- Draws room air through a grille and sends it back along the fins of a motor giving 460 W.
- Datum: the shoulder on the shaft's tail, z = 0, positive away from the motor.
- Tail: 10 mm in diameter, with one flat 4.2 mm from the axis, up to z = 23.5. A retaining clip sits at z = 20.1.
- Behind: the nose of the motor's end shield at z = −2, and two screw lugs at z = −2.5, from about 52 mm radius outward.
- Cover: sides at least 67 mm from the axis, front wall at z = 22 or more.
- Heat to carry off, at 75% efficiency: 460 / 0.75 − 460 = 153 W. With the air warming by 10 K that takes 153 / (1.2 × 1,005 × 10) = 0.013 m³/s.
- Speed 2,800 rpm. A wrongly wired motor turns it backward, and an indicator in the air stream reads the direction from the swirl.
- Room air up to 40 °C; 20,000 a year.

The indicator needs a swirl that reverses with the motor, so the nine blades are straight and radial and work the same both ways. At 120 mm across, their tips run at π × 0.12 × 2,800 / 60 = 17.6 m/s and leave at least 7 mm to the cover, where the air turns back toward the fins. The backing disc is only 96 mm across, so the air can pass its edge.

It is moulded in PP, with a 2 mm disc and blades that thin from 2 to 1.5 mm with 0.75° of draft, so it leaves a plain two-part mould.

The D-shaped bore takes the drive on the shaft's flat. It is 0.09 mm tight in diameter, but only over the first 10 mm; beyond that it is relieved, which keeps the pressing force down. The fan is 20 mm deep and fills the space between shoulder and clip, so it cannot walk off.

The model, in build123d:

```python
"""Fan. Drawn from its back, which faces the motor."""

from build123d import *

FAN_D = 120
FAN_DISC_D = 96
FAN_H = 20
FAN_WALL = 2
FAN_BLADES = 9
FAN_SEAT = 10
FAN_GRIP = 0.045
TAIL_D = 10
TAIL_FLAT = 4.2
UP = (Align.CENTER, Align.CENTER, Align.MIN)
CUT = Mode.SUBTRACT

with BuildPart() as fan:
    Cone(FAN_DISC_D / 2, FAN_DISC_D / 2 - 0.1, FAN_WALL, align=UP)
    with BuildSketch():
        Circle(TAIL_D / 2 + 2.5)
        with PolarLocations(FAN_D / 4 + 2, FAN_BLADES):
            Rectangle(FAN_D / 2 - 4, FAN_WALL)
    extrude(amount=FAN_H, taper=0.75)
    with BuildSketch():  # a straight seat on the flatted tail, relieved beyond
        Circle(TAIL_D / 2 - FAN_GRIP)
        split(bisect_by=Plane.XZ.offset(FAN_GRIP - TAIL_FLAT))
    extrude(amount=FAN_SEAT, mode=CUT)
    with Locations((0, 0, FAN_SEAT)):
        Cone(TAIL_D / 2 + 0.2, TAIL_D / 2 + 0.4, FAN_H - FAN_SEAT, align=UP, mode=CUT)

result = fan.part
```
